This part closes one end of a vacuum robot's brush housing and carries the brush drive. Datum: brush axis, x to the rear, z up; y outward from the housing's end face. Millimetres.

- Housing: half-round, radius 24, with straight sides down to z -13.5. Holes for 2.9 screws at (27, 0) and (-10, 25.5).
- Bearing on the brush axis: 16 × 8 × 5, outer face at y 6.
- Motor: inboard, axis at (-39.6, 18.5), 25 across, with a 7 mm spigot. Two M3 threads, 8.5 from its axis, square to the line of centres.
- Belt: 6 wide, at y 7.8 to 13.8, on pulleys of 32 and 16 teeth, 2 mm pitch. No tensioner.
- Belt cover: seats at y 14.8, with 2.2 screws at (-50.7, 27.8) and (8.4, 11.8). Its journal, 3.9 across, lies in the brush pulley from y 9.8 to 14.4, with 0.3 play.
- The housing swings about (-48, 0), in a 4.7 wide slot from 0.4 to 4 inboard.

A jam puts 0.2 N m on the brush. Hair and dust get everywhere. 60,000 a year.

Without a tensioner, the belt depends on the 43.7 mm between motor and brush. Both seats are therefore in one ABS moulding, drawn along the shafts, so the tool sets that distance.

The base is a 2 mm plate that follows the housing's end and spreads to the motor and the swing axis. The bearing is pressed into a 15.91 mm bore, with a tapered lead-in, against a 1 mm shoulder. The jam pulls the belt with 0.2 / 0.0102 = 20 N at y 10.8, which is 7.3 mm outboard of the bearing's middle. The cover's journal has 0.15 mm of play to each side, so the pulley's outer end, 10.9 mm from the bearing's middle, meets it only at a tilt of 0.15 / 10.9 rad = 0.8°, and a ball bearing allows some 0.2°. The bearing and the sleeve round it therefore take the whole 20 N close to the plate, with a couple of 20 × 7.3 = 146 N mm. Should the press fit give, the journal catches the pulley with 20 × 7.3 / 10.9 = 13 N, which goes through the cover into the wall.

A wall, 1.6 mm thick at its root, surrounds both pulleys up to the cover's seat and keeps hair off the belt. Two small bosses on it take the cover's screws.

On the inboard side a 4.4 mm stub, 5.5 long, lies in the slot and is the pivot, so no separate pin is needed.

CAD program (OpenSCAD, mm):

```openscad
// Drive case, drawn in the robot's frame: the brush axis is at x 24, z 19, the housing's end face at y -82, and outward is -y.

$fn = 144;
eps = 0.01;

DRAFT = 0.6;
CLEAR = 3.2;
SMALL_PILOT = 1.75;
MOTOR_SCREW = 8.5;
ROLLER_X = 24;
ROLLER_Z = 19;
TUNNEL_R = 22;
DRIVE_END = -82;
GUARD_Z = [3.5, 5.5];
FLOAT_X = -24;
FLOAT_Z = 19;
BELT_SPAN = 43.7;
BELT_ANGLE = 25;
ROLLER_MOTOR = [ROLLER_X - BELT_SPAN * cos(BELT_ANGLE), ROLLER_Z + BELT_SPAN * sin(BELT_ANGLE)];
DRIVE_SCREWS = [[51, 19], [14, 44.5]];
BELT_SCREWS = [[-26.7, 46.8], [32.4, 30.8]];
BELT_COVER_Y = -96.8;

ROLLER = [ROLLER_X, ROLLER_Z];
outside = TUNNEL_R + 2;
face = DRIVE_END - 2;

function polar(radius, angle, centre = [0, 0]) = centre + radius * [cos(angle), sin(angle)];

roller_motor_screws = [for (a = [0, 180]) polar(MOTOR_SCREW, 90 - BELT_ANGLE + a, ROLLER_MOTOR)];

// A disc at (x, z), drawn from y start to y end, narrowing by the draft.
module disc(diameter, at, start, end, draft = 0) {
    length = abs(end - start);
    translate([at[0], start, at[1]])
        rotate([start > end ? 90 : -90, 0, 0])
            cylinder(h = length, d1 = diameter, d2 = diameter - 2 * length * tan(draft));
}

module discs(diameter, spots, start, end, draft = 0) {
    for (at = spots)
        disc(diameter, at, start, end, draft);
}

// Two circles and the tangents between them.
module oval(a, ra, b, rb, start, end, draft = 0) {
    hull() {
        disc(2 * ra, a, start, end, draft);
        disc(2 * rb, b, start, end, draft);
    }
}

module belt_room(inset, start, end, draft) {
    oval(ROLLER, 13.1 - inset, ROLLER_MOTOR, 13.1 - inset, start, end, draft);
}

// Round above the brush axis, straight sides below it, flat at the guard.
module tunnel_end(start, end, draft) {
    difference() {
        oval(ROLLER, outside, [ROLLER_X, GUARD_Z[1]], outside, start, end, draft);
        translate([ROLLER_X, start, GUARD_Z[1]])
            rotate([-draft, 0, 0])
                translate([-outside - 1, -5, -2 * outside])
                    cube([2 * outside + 2, 10, 2 * outside]);
    }
}

module end_plate() {
    tunnel_end(DRIVE_END, face, 2);
    belt_room(-0.3, DRIVE_END, face, 2);
    oval([FLOAT_X, FLOAT_Z], 4, ROLLER_MOTOR, 9, DRIVE_END, face, 2);
    discs(7, DRIVE_SCREWS, DRIVE_END, face, 2);
    discs(5.6, BELT_SCREWS, DRIVE_END, face, 2);
}

module belt_wall() {
    difference() {
        union() {
            belt_room(0, face + eps, BELT_COVER_Y, 1.2);
            discs(5.2, BELT_SCREWS, face + eps, BELT_COVER_Y, 1.2);
        }
        belt_room(1.6, face + 2 * eps, BELT_COVER_Y - eps, -1.2);
    }
}

difference() {
    union() {
        end_plate();
        belt_wall();
        disc(19.6, ROLLER, face + eps, DRIVE_END - 6, 2);
        disc(4.4, [FLOAT_X, FLOAT_Z], DRIVE_END - eps, DRIVE_END + 5.5, DRAFT);
    }
    disc(15.91, ROLLER, DRIVE_END - 6 - eps, DRIVE_END - 1); // the bearing lies between this shoulder and the pulley
    disc(16.2, ROLLER, DRIVE_END - 6 - eps, DRIVE_END - 3.8, 3); // lead-in
    disc(13, ROLLER, DRIVE_END + eps, face - eps);
    disc(7.2, ROLLER_MOTOR, DRIVE_END + eps, face - eps);
    discs(CLEAR, concat(DRIVE_SCREWS, roller_motor_screws), DRIVE_END + eps, face - eps);
    discs(SMALL_PILOT, BELT_SCREWS, BELT_COVER_Y - eps, face - 2, 0.55);
}
```
